On the front of a breaker truck's cage, whose two 54 mm high sides stand 84 mm apart behind it, this part stops the truck against a fixed sleeve end, 50 mm outside and 40 mm inside, with up to 9 kN. From the screw's axis, seen from the front, the 30 mm screw passes at the centre, two 14 mm rods 30 mm either side and 14 mm above, and a 16 mm square shaft 48 mm below, which the part must keep turned 35 degrees clockwise except within 2 mm of either end of travel, where a waist 15.5 mm in diameter and 10 mm long, with 45 degree cones, lies centred 4 mm behind the part's front face. It also carries two 12 mm pilot pins, 200 mm either side and 15 mm above, each holding up to 150 N of hanging beam, and backs a pawl's pad 71 to 106 mm left and 0 to 23 mm above; 1,000 a year.

Four jobs meet here: truck stop, shaft lock, pilot-pin carrier and backing for a pawl. One flat plate does them all, laser-cut from 8 mm S355 and welded to the cage.

The shaft runs in a 17.3 mm square hole, cut 35 degrees clockwise, so it cannot turn back while its square part is inside. At a waist it can. The 10 mm waist is 2 mm longer than the plate is thick, which gives 1 mm each way, and the cone stays under 17.3 mm for another 0.9 mm. The total is 1.9 mm.

The 32 mm screw hole leaves the sleeve's whole rim supported, at a pressure of 9,000 / 707 mm2 = 13 MPa. Bending between the cage's sides is far harder on the plate. Each half of the rim presses with 4,500 N about 14 mm from the centre, 28 mm short of a side, which makes 4,500 x 28 = 126,000 N mm. Down the middle the screw and shaft holes leave 42 of the plate's 95 mm, or 42 x 8^2 / 6 = 448 mm3, so the mean bending stress is about 280 MPa with the plate merely resting on the sides. S355 yields at 355 MPa, and the welds to the sides take part of the moment, so 8 mm holds, but thinner plate would not do. The rods have 14.5 mm holes.

The arms carry the pins edgeways, so they can taper from 54 to 24 mm. At 100 mm out the stress is 150 x 100 / 3,888 mm3, about 4 MPa. The left arm also covers the pawl's pad.

The model, in OpenSCAD:

```openscad
// Gate. The cage's front. Between test and service it keeps the square shaft turned, so that the breaker cannot close.

$fn = 96;

THICK = 8;
LOOSE_PLAY = 0.5;
CAGE_W = 100;
NUT_H = 54;
SCREW_HOLE = 32;
TIE_XS = [-30, 30];
TIE_RISE = 14;
TIE_D = 14;
LOCK_TRAVEL = 14;
SHAFT_DROP = 48;
LEVER_ARM = 22;
LEVER_TILT = atan(LOCK_TRAVEL / 2 / LEVER_ARM);
GATE_SQUARE = 17.3;
GATE_BOSS = 40;
PILOT_XS = [-200, 200];
PILOT_RISE = 15;
PILOT_HOLE = 12.1;
PILOT_LAND = 12;
CORNER_R = 4;

module holes(d, places) {
    for (p = places) translate(p) circle(d = d);
}

// Rounds the outer and inner corners alike.
module rounded(r) {
    offset(r = r) offset(r = -2 * r) offset(delta = r) children();
}

module outline() {
    reach = PILOT_XS[1] + PILOT_LAND;
    arm = [
        [GATE_BOSS / 2, -SHAFT_DROP - GATE_BOSS / 2],
        [CAGE_W, -NUT_H / 2],
        [reach, PILOT_RISE - PILOT_LAND],
        [reach, NUT_H / 2]
    ];
    rounded(CORNER_R)
        polygon(concat(arm, [for (i = [len(arm) - 1 : -1 : 0]) [-arm[i][0], arm[i][1]]]));
}

module gate() {
    linear_extrude(height = THICK)
        difference() {
            outline();
            holes(SCREW_HOLE, [[0, 0]]);
            holes(TIE_D + LOOSE_PLAY, [for (x = TIE_XS) [x, TIE_RISE]]);
            holes(PILOT_HOLE, [for (x = PILOT_XS) [x, PILOT_RISE]]);
            translate([0, -SHAFT_DROP])
                rotate(-2 * LEVER_TILT)
                    square(GATE_SQUARE, center = true);
        }
}

gate();
```
